Each arm of the drone ends in a round pod, 78 mm across and open at the bottom. A second motor has to hang under it, upside down, on the same axis. Please design the part between pod and motor.

Datum is the rotor axis and the pod's lower rim. The pod is 48 mm high, and its wall is 5 mm thick, with the lower edge rounded by 4 mm outside. Its room runs on into the neck, 34 mm wide and open below, to 76 mm from the axis. On one side the arm's neck, 46 mm wide, flares into it from 28 mm off the axis. The motor has a 40 mm spigot, 2 mm high, and four M5 threads on a 56 mm circle; its foot is 74 mm across. A sealed bearing lies in the spigot's 32 mm bore, 3 mm in from its end, and the shaft's 19 mm end washer turns there and stands 1.5 mm out of the spigot.

In flight the motor pushes up with 300 N and twists with up to 18 N m. At rest, motor and propeller hang with about 2.1 kg. Rain gets in and must get out. The motor has to come off for service. 400 a year.

Thrust pushes this part up against the pod, so a cup that seats on the pod's rim carries the 300 N without loading its screws. These are left with the hanging weight and the torque: 18 N m at 39 mm, shared by four, is about 115 N each.

It is turned from 6061 bar: 83 mm outside, 78.2 mm bore, 32 mm high, with a 3 mm floor. The floor has the 40 mm pilot hole and four 5.5 mm holes for the motor. Four 4.5 mm holes in the wall take M4 screws radially into the pod, where a driver reaches them from outside.

Everything above the floor is milled away beyond 22 mm from the axis on the neck's side, which clears the flare by 6 mm. Notches 20 mm wide take out wall between the screws. Three 4 mm holes also pass through the wall, so low that they run on as grooves 1.5 mm deep in the floor, in under the pod's rim. If they started 3.5 mm above the floor, the pod's side would cover them, and they wouldn't drain the pod. Water leaves through them and over the floor's open edge under the neck, and how well it does is to be tested.

What runs into an open pilot hole can't get out: it stands up to 4 mm deep on the motor's bearing. So a cap closes that hole at the top, 43 mm across and 3 mm high inside, above the floor. It is turned in one piece with the floor, which leaves no joint to seal. This clears the turning washer by 2.5 mm and the heads of the motor's screws by 2 mm.

CAD program (build123d, mm):

```python
"""Lower cup. z = 0 is the floor's underside, where the motor seats, 3 below the pod's rim; the neck lies toward -x."""

import math
from build123d import *

LOW = (Align.CENTER, Align.CENTER, Align.MIN)
HIGH = (Align.CENTER, Align.CENTER, Align.MAX)
CLEAR = {3: 3.4, 4: 4.5, 5: 5.5, 6: 6.6, 8: 8.4}  # ISO 273 medium, and fine for M8
LEAD = 0.4  # lead-in chamfer


def polar(r, angle):
    return (r * math.cos(math.radians(angle)), r * math.sin(math.radians(angle)))


POD_D = 78
LOWER_CUP_D, LOWER_CUP_H, LOWER_CUP_FLOOR = 83, 32, 3
NOTCH_W, NOTCH_H, NOTCH_R, NOTCH_ANGLES = 20, 16, 5, (0, 60, 120, 240, 300)
CUTAWAY_X, TAB_ANGLES, TAB_SCREW_Z = -22, (30, 90, 270, 330), 21
DRAIN_D, DRAIN_Z, DRAIN_ANGLES = 4, 3.5, (0, 60, 300)  # low enough to groove the floor under the pod's rim
PILOT_D = 40
CAP_D, CAP_H, CAP_T = 43, 3, 1.5  # keeps rain off the motor's bearing: width, height inside above the floor, thickness
MOUNT_PCD = 56
MOUNT_SCREWS = [polar(MOUNT_PCD / 2, 45 + 90 * k) for k in range(4)]


def facing(at, normal):
    return Plane(at, z_dir=normal).location


def holes(places, d, depth):
    """Plain holes that go in along -z of each place."""
    with Locations(*places):
        Cylinder(d / 2, depth, align=HIGH, mode=Mode.SUBTRACT)


def on_top(points, z):
    return [Location((x, y, z)) for x, y in points]


def half_section(profile):
    """The sketch that a turned piece is revolved from; profile is (radius, z)."""
    with BuildSketch(Plane.XZ) as sketch:
        Polygon(*profile, align=None)
    return sketch.sketch


def turned(profile):
    section = half_section(profile)
    with BuildPart() as piece:
        revolve(section, Axis.Z)
    return piece.part


def radial(angles, r, z):
    return [facing((*polar(r, a), z), (*polar(1, a), 0)) for a in angles]


CUP_BORE = POD_D + 0.2
CAP_Z = LOWER_CUP_FLOOR + CAP_H
LOWER_CUP = [(PILOT_D / 2 + LEAD, 0), (LOWER_CUP_D / 2 - 1, 0), (LOWER_CUP_D / 2, 1), (LOWER_CUP_D / 2, LOWER_CUP_H), (CUP_BORE / 2 + LEAD, LOWER_CUP_H), (CUP_BORE / 2, LOWER_CUP_H - LEAD),
             (CUP_BORE / 2, LOWER_CUP_FLOOR), (CAP_D / 2, LOWER_CUP_FLOOR), (CAP_D / 2, CAP_Z + CAP_T), (0, CAP_Z + CAP_T), (0, CAP_Z), (PILOT_D / 2, CAP_Z), (PILOT_D / 2, LEAD)]

with BuildPart() as notch:
    with BuildSketch(Plane.YZ.offset(POD_D / 4)) as sketch:
        with Locations((0, LOWER_CUP_H)):
            SlotOverall(2 * NOTCH_H, NOTCH_W, rotation=90)
        with Locations((0, LOWER_CUP_H + 10)):
            Rectangle(2 * NOTCH_W, 20)
        fillet([v for v in sketch.vertices() if abs(v.Y - LOWER_CUP_H) < 0.01 and abs(v.X) < NOTCH_W - 1], NOTCH_R)
    extrude(amount=POD_D / 2)
with BuildPart() as cup:
    add(turned(LOWER_CUP))
    with Locations(*[Rot(0, 0, a) for a in NOTCH_ANGLES]):
        add(notch.part, mode=Mode.SUBTRACT)
    with Locations((CUTAWAY_X - 20, 0, LOWER_CUP_FLOOR)):  # open toward the neck
        Box(40, 2 * LOWER_CUP_D, LOWER_CUP_H, align=LOW, mode=Mode.SUBTRACT)
    holes(on_top(MOUNT_SCREWS, LOWER_CUP_FLOOR), CLEAR[5], LOWER_CUP_FLOOR)
    holes(radial(TAB_ANGLES, LOWER_CUP_D / 2, TAB_SCREW_Z), CLEAR[4], 5)
    holes(radial(DRAIN_ANGLES, LOWER_CUP_D / 2, DRAIN_Z), DRAIN_D, 10)  # in past the pod's wall

result = cup.part
```
